The blade motor of a robotic mower hangs in a cup that moves up and down through a hole in the chassis floor. The gap must stay sealed against hosing. The datum is the floor's top face, on the cup's axis.

1. The hole is 110 mm in diameter. A clamping ring lies 1.5 mm above the floor, with a bore of 78 mm. Its screws keep clear of everything within a radius of 61.5 mm.
2. The cup is 72 mm across at its foot and 74 mm higher up. Its underside, flat to a radius of 33 mm, moves between 71 and 21 mm below the datum.
3. A plate under the cup leaves a 1.5 mm gap outside a radius of 27 mm.
4. The lift motor has little force to spare, so folding must be easy.
5. Wet grass, sun and fertiliser reach the outside.

We need 50,000 a year.

A sliding seal on a 72 mm cup would rub and collect grass, so a folding wall is better. EPDM stays soft outdoors.

The folds, once rounded, run between inner radii of 41.3 and 50.8 mm. The narrowest place, 39 mm at the foot, clears the cup by about 3 mm, and the widest, 54.3 mm outside just under the collar, just passes the 110 mm hole. Seven flanks, each about 14 mm long between sharp corners, give 85 mm of wall once the six folds are rounded, while the lowest position is only about 70 mm deep. The rubber therefore unfolds instead of stretching lengthwise. At the top, seven flanks of 1.2 mm stack to 8.4 mm and still have room. The thin wall keeps the force low.

Both ends are flat flanges, 1.4 mm thick, each with a 0.5 mm bead. In the 1.5 mm gaps the bead is squeezed by 0.4 mm, so sealing needs only a narrow line of pressure.

It is moulded round a mandrel and stripped off it. The 41.3 mm necks stretch over the 50.8 mm crests by 23%, which EPDM allows.

The model, in FreeCAD:

```python
"""Bellows, drawn with the cup at mid-travel. z = 0 lies 126 mm below the datum, which is at FLOOR_TOP.

Its foot is clamped by the plate under the cup, and its collar by the clamping ring. Each seals on a narrow bead.
"""

import math

import FreeCAD as App
import Part
from FreeCAD import Vector

SQUEEZED = 1.5
TUB_WALL = 4
HIGH_FLOOR = 122
FLOOR_TOP = HIGH_FLOOR + TUB_WALL
CUT_HEIGHT = 50
CUP_Z = 30


def section(*corners):
    """A half section through corners (radius, z), or (radius, z, fillet) where they are rounded, to be revolved about z."""
    points = [Vector(corner[0], 0, corner[1]) for corner in corners]
    edges, starts, ends = [], [], []
    for i, (r, z, *radius) in enumerate(corners):
        p = points[i]
        if not radius:
            starts.append(p)
            ends.append(p)
            continue
        back = (points[i - 1] - p).normalize()
        ahead = (points[(i + 1) % len(points)] - p).normalize()
        half = back.getAngle(ahead) / 2
        setback = radius[0] / math.tan(half)
        start, end = p + back * setback, p + ahead * setback
        middle = p + (back + ahead).normalize() * (radius[0] / math.sin(half) - radius[0])
        edges.append((i, Part.Arc(start, middle, end).toShape()))
        starts.append(start)
        ends.append(end)
    arcs = dict(edges)
    outline = []
    for i in range(len(points)):
        if i in arcs:
            outline.append(arcs[i])
        outline.append(Part.LineSegment(ends[i], starts[(i + 1) % len(points)]).toShape())
    return Part.Face(Part.Wire(outline))


BELLOWS_FOLDS, BELLOWS_R, BELLOWS_WALL, FOLD_R = 4, (39, 51.6), 1.2, 0.6
BELLOWS_FLANGE, BELLOWS_BEAD = 1.4, 0.5
BELLOWS_FOOT = CUT_HEIGHT + CUP_Z - SQUEEZED


def bellows_inside():
    """The corners (radius, z) of its inner face, from the foot up."""
    low, high = BELLOWS_FOOT + 3, FLOOR_TOP - 1
    return [(BELLOWS_R[k % 2], low + (high - low) * k / (2 * BELLOWS_FOLDS - 1)) for k in range(2 * BELLOWS_FOLDS)]


first, *folds, last = bellows_inside()
flank, foot, collar = 2.25 * BELLOWS_WALL, BELLOWS_FOOT + BELLOWS_FLANGE, FLOOR_TOP + BELLOWS_FLANGE
inside = [first, *[(r, z, FOLD_R + BELLOWS_WALL * (k % 2)) for k, (r, z) in enumerate(folds)], last]
outside = [(first[0] + flank, first[1]), *[(r + flank, z, FOLD_R + BELLOWS_WALL * (1 - k % 2)) for k, (r, z) in enumerate(folds)], (last[0] + flank, last[1])]


def bead(r, z):
    return (r + 0.9, z), (r + 0.4, z + BELLOWS_BEAD), (r - 0.4, z + BELLOWS_BEAD), (r - 0.9, z)


profile = section((28, BELLOWS_FOOT), (outside[0][0], BELLOWS_FOOT), *outside, (outside[-1][0], FLOOR_TOP), (61, FLOOR_TOP), (61, collar), *bead(58, collar),
                  (last[0], collar), *inside[::-1], (first[0], foot), *bead(31, foot), (28, foot))
bellows = profile.revolve(Vector(0, 0, 0), Vector(0, 0, 1), 360)

result = Part.makeSolid(bellows.Shells[0])
Part.show(result)
```
